This piece joins a robot's vertical unit to the rail blocks on its cross-beam, reaching round a fixed cover on the way.

Datum: saddle centre, on top of the blocks; x along the travel, y up, z forward.

- Four blocks, 27 wide and 34.7 mm long, on rails at y ±25.5; M3 threads 15 (x) by 20 mm (y).
- Beam lips: inner faces y ±45, 5 mm thick, tips at z 1.5.
- Fixed cover: 78 mm high, centred, z 8.5 to 16.5; between y 20 and 30 its back is hollow to z 13.
- Vertical unit: flat back at z 19.5; M5 screws at x 0 and 43, y ±45; 4 mm dowels at x 15.75, y ±45.
- Belt anchor behind the saddle: M4 threads at x ±5, y 1.5.
- Homing flag on the saddle's front, 2.65 mm high with its screw heads: M3 at x −45 and −31, y 25.5.
- Buffer faces are 402 mm apart; 304 mm of travel is needed.

It carries 6 kg with 4 N m tipping forward; the belt pulls up to 120 N. 600 a year.

The shape is the same all along the travel: a plate behind the cover and a cheek above and below it. That is an extrusion, in 6063-T6, sawn to 402 − 304 = 98 mm. An extruded face may bow by 0.4% of its width, here 0.35 mm, and blocks on two rails would bind on that. So the die leaves 0.4 mm on the face for the blocks and on the side of their shoulder, and both are milled in one clamping to the sizes drawn.

The plate is 7 mm thick. Screw heads for the blocks sink 4 mm and keep 3 mm of metal under them, and the cover still clears the plate by 1.5 mm. The plate is 87 mm wide between the beam's lips, with 1.5 mm each side. The cheeks then step outward over the lips, again with 1.5 mm, and leave 1 mm to the cover. They are 10 mm thick, which leaves 2.5 mm of metal each side of the M5 threads.

The blocks stand near the ends, 60.3 mm between centres, to resist yaw. Tipping of 4 N m pulls the upper rail's blocks forward with 4 / 0.051 = 78 N and presses the lower ones back as hard. A shoulder 1.5 mm high lies against the blocks of one rail and squares the saddle; pressed dowels do the same for the vertical unit.

The part in CadQuery (millimetres):

```python
"""X saddle. Its z = 0 lies 29 mm behind the brief's datum: the tops of the blocks are at z = 29."""

import cadquery as cq

BEAM_H = 100
HEAD_OFF = 36  # the vertical unit's middle, right of the saddle's
DOWEL_D, DOWEL_L, DOWEL_FIT, DOWEL_ROOM, DOWEL_LEAD = 4, 10, 0.02, 1, 0.3  # ISO 2338, in blind holes at each joint that sets an axis
DOWEL_DEEP = DOWEL_L / 2 + DOWEL_ROOM
SHOULDER_W, SHOULDER_H = 2, 1.5  # for the reference rail, and for its blocks
BLOCK_TOP, BLOCK_SETBACK = 29, 1.5  # the blocks stand back from the saddle's ends
RAIL_OFF = 25.5
ANCHOR_SCREWS = 10
ANCHOR_SCREW_Y = 1.5
FLAG_SCREW_XS = (4, 18)

# MGN12C, on X and Y
BLOCK_W, BLOCK_L = 27, 34.7
BLOCK_HOLES = (15, 20)
SADDLE_L = 98

SADDLE_T = 7
SADDLE_TOP = BLOCK_TOP + SADDLE_T
DATUM = -RAIL_OFF - BLOCK_W / 2  # the side of the reference rail's blocks, which the saddle's shoulder lies against
X_SADDLE_HALF, X_CHEEK_IN, X_CHEEK_SPAN = 43.5, 40, (32, 48.5)
Z_RIB = (17, 23.5)
Z_MOUNT_YS = (-7, 36)
THREAD_PITCH = {5: 0.8}
CLEARANCE = {3: 3.4, 4: 4.5}
COUNTERBORE = {3: 6, 4: 7.5}


def pair(pitch, middle=0):
    return [middle - pitch / 2, middle + pitch / 2]


def grid(xs, ys):
    return [(x, y) for x in xs for y in ys]


root, top = X_CHEEK_SPAN
section = [
    (X_SADDLE_HALF, BLOCK_TOP),
    (X_SADDLE_HALF, root),
    (BEAM_H / 2, root),
    (BEAM_H / 2, top),
    (X_CHEEK_IN, top),
    (X_CHEEK_IN, SADDLE_TOP),
    (-X_CHEEK_IN, SADDLE_TOP),
    (-X_CHEEK_IN, top),
    (-BEAM_H / 2, top),
    (-BEAM_H / 2, root),
    (-X_SADDLE_HALF, root),
    (-X_SADDLE_HALF, BLOCK_TOP),
    # the shoulder for the reference blocks
    (DATUM - SHOULDER_W, BLOCK_TOP),
    (DATUM - SHOULDER_W, BLOCK_TOP - SHOULDER_H),
    (DATUM, BLOCK_TOP - SHOULDER_H),
    (DATUM, BLOCK_TOP),
]

saddle = cq.Workplane("YZ").polyline(section).close().extrude(SADDLE_L / 2, both=True)

# Through the plate: the blocks' screws, the belt anchor's, and the flag's M3 threads
block_xs = pair(SADDLE_L - BLOCK_L - 2 * BLOCK_SETBACK)
block_screws = [
    p
    for x in block_xs
    for y in (-RAIL_OFF, RAIL_OFF)
    for p in grid(pair(BLOCK_HOLES[0], x), pair(BLOCK_HOLES[1], y))
]
saddle = (
    saddle.copyWorkplane(cq.Workplane("XY", origin=(0, 0, SADDLE_TOP)))
    .pushPoints(block_screws)
    .cboreHole(CLEARANCE[3], COUNTERBORE[3], SADDLE_T - 3)
    .pushPoints(grid(pair(ANCHOR_SCREWS), [ANCHOR_SCREW_Y]))
    .cboreHole(CLEARANCE[4], COUNTERBORE[4], SADDLE_T - 2.8)
    .pushPoints([(x - SADDLE_L / 2, RAIL_OFF) for x in FLAG_SCREW_XS])
    .hole(3)
)

# In the cheeks: the Z body's M5 threads, each with its tapping drill below, and the pressed dowels
X_CHEEK_YS = pair(BEAM_H / 2 + X_CHEEK_IN)
THREAD_DEEP = 9.5
saddle = (
    saddle.copyWorkplane(cq.Workplane("XY", origin=(0, 0, top)))
    .pushPoints(grid([HEAD_OFF - y for y in Z_MOUNT_YS], X_CHEEK_YS))
    .cboreHole(5 - THREAD_PITCH[5], 5, THREAD_DEEP, depth=THREAD_DEEP + 3 * THREAD_PITCH[5])
    .pushPoints(grid([HEAD_OFF - sum(Z_RIB) / 2], X_CHEEK_YS))
    .cskHole(DOWEL_D - DOWEL_FIT, DOWEL_D + 2 * DOWEL_LEAD, 90, depth=DOWEL_DEEP)
)

result = saddle
```
